Please design the upright of a trailer rack for a backpack sprayer. Measure from the foot of its front face, on the centreline, z up.

A tray's wall lies flat on the front, held by two 3/8 in carriage bolts at z = 63.4 and 152.3; the tray's underside is at z = 35. Higher up, a cradle bracket 56 mm high is held by two such bolts 25.4 mm apart, one above the other. The owner must be able to set its middle anywhere from z = 288 to 450, to within 15 mm. The flanges of both neighbours leave a gap 58 mm wide for this part and end 41 mm behind its front face, where a flat trailer wall may stand. A 3/8 in lag screw must reach that wall below the tray. The rack is held either by the tray's floor, screwed to the trailer's rail, or by this part, screwed to that wall.

The cradle pulls forward with 250 N at any setting. Bolt necks are 9.6 mm square; washers are 25.4 mm across, with a 9/16 in socket behind. The rack lives outdoors and may be 560 mm high. Yearly need: 3,000.

A channel open to the rear suits this: a flat face for the neighbours, and room behind it for nuts and a socket. It is 54 mm wide, 2 mm clear on each side, and its 41 mm legs reach the trailer wall. Against a wall no socket gets to the nuts: the height is set before the rack goes up, and to change it the owner must take the rack down.

Ten square holes at 25.4 mm pitch, from z = 254.4 to 483, give nine settings from 267 to 470, never more than 12.7 mm from the height wanted. At 502 mm tall, the part still backs the whole bracket at the top setting.

There the lever to the upper tray bolt is 318 mm, so 250 N gives 79.5 N·m. Through a hole the section modulus is about 2,350 mm³: 34 MPa, easy for 3 mm S235.

The blank is laser cut, brushed, bent twice, phosphated and powder coated. The inside is 48 mm wide, more than the legs are long, which leaves room for the punch at the second bend. Holes are 10.8 mm square. The lag screw has a 10.3 mm round hole at z = 16. On a wall it can't hold the rack alone: 250 N at z = 470 levers about the legs' lowest touch on the wall, at z = 6 above their rounded corners, only 10 mm below the screw, and pulls on it with over 11 kN. So a wall mounting takes two 3/8 in lag screws, and the mounting instructions must call for both. The second goes, with a 25.4 mm washer, through the highest square hole where the washer clears the bracket: at z = 406.8 for the top setting, 381.4 for the next and 483 for the other seven. The 250 N then puts less than 300 N on it.

The part in FreeCAD (millimetres):

```python
"""Backbone. Origin: foot of the web's front face."""

import FreeCAD as App
import Part
from FreeCAD import Vector

INCH = 25.4
SHEET = 3
HALF = SHEET / 2
BEND_R = 1.5 * SHEET  # at the middle of the sheet
CORNER_R = 6
HOLE = 10.3  # 13/32 in, for 3/8 in mounting screws
SQUARE, SQUARE_R = 10.8, 1  # for the necks of 3/8 in carriage bolts, with room for coat and bends
POST_W, POST_H = 54, 502
POST_D = 41
PITCH, STEPS, TOP_HOLE = INCH, 10, 19
LAG_Z = 16  # hole for the lower 3/8 in lag screw into a trailer's wall; the upper one uses a free square hole
LIP_H = 38
TRAY_BOLTS = (INCH, 4.5 * INCH)

X, Y, Z = Vector(1, 0, 0), Vector(0, 1, 0), Vector(0, 0, 1)


def edges_along(shape, axis, y=None):
    """Edges parallel to an axis, optionally only those at a given y."""
    edges = []
    for edge in shape.Edges:
        start, end = edge.Vertexes[0].Point, edge.Vertexes[-1].Point
        if (end - start).cross(axis).Length < 1e-6 and (y is None or abs(start.y - y) < 1e-6):
            edges.append(edge)
    return edges


def square_holes(*centres, size=SQUARE):
    """Holes that keep carriage bolts from turning."""
    holes = []
    for x, z in centres:
        hole = Part.makeBox(size, SHEET, size, Vector(x - size / 2, -SHEET, z - size / 2))
        holes.append(hole.makeFillet(SQUARE_R, edges_along(hole, Y)))
    return holes


inside = Part.makeBox(POST_W - 2 * SHEET, POST_D - SHEET, POST_H, Vector(SHEET - POST_W / 2, -POST_D, 0))
inside = inside.makeFillet(BEND_R - HALF, edges_along(inside, Z, -SHEET))

post = Part.makeBox(POST_W, POST_D, POST_H, Vector(-POST_W / 2, -POST_D, 0))
post = post.makeFillet(BEND_R + HALF, edges_along(post, Z, 0))
post = post.cut(inside)
post = post.makeFillet(CORNER_R, edges_along(post, X, -POST_D))

post = post.cut(square_holes(*[(0, POST_H - TOP_HOLE - i * PITCH) for i in range(STEPS)]))
post = post.cut(square_holes(*[(0, LIP_H + z) for z in TRAY_BOLTS]))
post = post.cut(Part.makeCylinder(HOLE / 2, SHEET, Vector(0, 0, LAG_Z), Vector(0, -1, 0)))

result = post
Part.show(result)
```
